The tip of a driverless stacker's fork has to find its way into pallets, take their knocks and house a sensor. Design the piece under the deck there. We'll need 600 a year.

Measure back from the tip, on the fork's centreline.

- The fork is 180 mm wide. Its side walls, 140 mm apart inside, end 120 mm behind the tip, and you join them.
- An 8 mm deck lies on top of you and will be trimmed to your outline. You have 25 mm of height below it.
- A photoelectric sensor, M12 x 1 and 45 mm long, looks forward on the centreline. Its face must sit a few millimetres behind the tip, and its lead leaves at the back and needs room to turn toward one side wall. A nut 17 mm across flats can lock it.

The pallet openings are 227 mm wide, and the truck goes in at up to 0.3 m/s.

The nose shields the sensor from knocks and backs the edge of the thin deck. It's cut from 25 mm S355 plate, filling the height allowed, and welded in.

In plan it narrows from 180 to 120 mm over the last 120 mm, with R30 corners. A fork that arrives some 50 mm off the opening's centre still slides into its 227 mm.

Inside, it's a horseshoe, open to the rear. The pocket holds the sensor, its nut and the bend of its lead. Two arms reach 30 mm back between the side walls, which places the piece for welding and lengthens the joint.

The front wall is 14 mm thick, with an M12 x 1 thread through it at mid-height. The sensor screws in from the front, lead first, until its face is recessed, and the nut locks it against the wall from behind. The thread is the only hole, and the piece is symmetrical, so it fits both forks.

The model, in build123d:

```python
"""Fork nose. A horseshoe under the deck: it takes the knocks, and the sensor lies back in it.

x runs forward and the tip is at x = 1295, y = 0 is the fork's centreline, z runs up from the nose's underside to the deck at 25.
"""

import math
from typing import NamedTuple
from build123d import *

FORK_W = 180
FORK_L = 1220
FORK_SIDE_T = 20
HEEL = 75
TIP = HEEL + FORK_L
TIP_L, TIP_TAPER, TIP_R, NOSE_T, NOSE_WALL = 120, 30, 30, 25, 14  # each tip narrows so much a side over this length
PITCH = {3: 0.5, 4: 0.7, 5: 0.8, 6: 1, 8: 1.25, 10: 1.5, 12: 1.75, 16: 2}
DOWN = (0, 0, -1)
ON_Z = (Align.CENTER, Align.CENTER, Align.MIN)
POINT = math.tan(math.radians(31))  # of a 118 degree drill


class Holes(NamedTuple):
    """Like holes: mouths, diameter, full depth and way in; a pitch if tapped, a countersink, a counterbore (d, depth)."""

    at: list
    d: float
    depth: float
    along: tuple = DOWN
    pitch: float = 0
    blind: bool = False
    sink: float = 0
    cbore: tuple = ()
    ream: bool = False

    @property
    def drill_d(self):
        return round(self.d - self.pitch + 0.001, 1) if self.pitch else round(self.d - 0.3 * self.ream, 2)

    @property
    def drill_depth(self):
        """A blind hole is drilled past its tap or reamer; a large reamer is fed on to its stop, 0.5 over the drill's cone."""
        return self.depth + (3 * self.pitch + (0.5 if self.d > 20 else 1.5) * self.ream) * self.blind


def tapped(at, m, depth, along=DOWN, blind=False, pitch=0):
    return Holes(at, m, depth, along, pitch or PITCH[m], blind)


def both(points):
    """The points and their mirror images across the centre line."""
    return [*points, *((x, -y, *r) for x, y, *r in reversed(points))]


def drill(table):
    """Cuts a table of holes into the piece that is being built."""
    for h in table:
        mouths = [Plane(p, z_dir=h.along) for p in h.at]
        with Locations(*mouths):
            Cylinder(h.d / 2, h.depth, align=ON_Z, mode=Mode.SUBTRACT)
            if h.sink:
                Cone(h.sink / 2, h.d / 2, (h.sink - h.d) / 2, align=ON_Z, mode=Mode.SUBTRACT)
            if h.cbore:
                Cylinder(h.cbore[0] / 2, h.cbore[1], align=ON_Z, mode=Mode.SUBTRACT)
            if h.blind:
                Cylinder(h.drill_d / 2, h.drill_depth, align=ON_Z, mode=Mode.SUBTRACT)
        if h.blind:
            with Locations(*[mouth.offset(h.drill_depth) for mouth in mouths]):
                Cone(h.drill_d / 2, 0, h.drill_d / 2 * POINT, align=ON_Z, mode=Mode.SUBTRACT)


def outline(corners):
    """A sketch through corners (x, y) or (x, y, radius)."""
    points = [c[:2] for c in corners]
    if sum(a[0] * b[1] - a[1] * b[0] for a, b in zip(points, points[1:] + points[:1])) < 0:
        points.reverse()
    with BuildSketch() as flat:
        Polygon(*points, align=None)
        for x, y, radius in (c for c in corners if len(c) > 2):
            fillet(flat.vertices().sort_by_distance((x, y, 0))[0], radius)
    return flat.sketch


DECK_W = FORK_W - 2 * FORK_SIDE_T
NOSE_X = TIP - TIP_L


def tip_plan(start):
    """Half the plan of a fork's tip, from between the sides."""
    return [(start, DECK_W / 2), (NOSE_X, DECK_W / 2), (NOSE_X, FORK_W / 2), (TIP, FORK_W / 2 - TIP_TAPER, TIP_R)]


FORK_NOSE_HOLES = [tapped([(TIP, 0, NOSE_T / 2)], 12, NOSE_WALL, (-1, 0, 0), pitch=1)]

root = NOSE_X - 30
with BuildPart() as nose:
    extrude(outline(both([(TIP - NOSE_WALL, 40, 15), (root, DECK_W / 2 - 14), *tip_plan(root)])), NOSE_T)
    drill(FORK_NOSE_HOLES)

result = nose.part
```
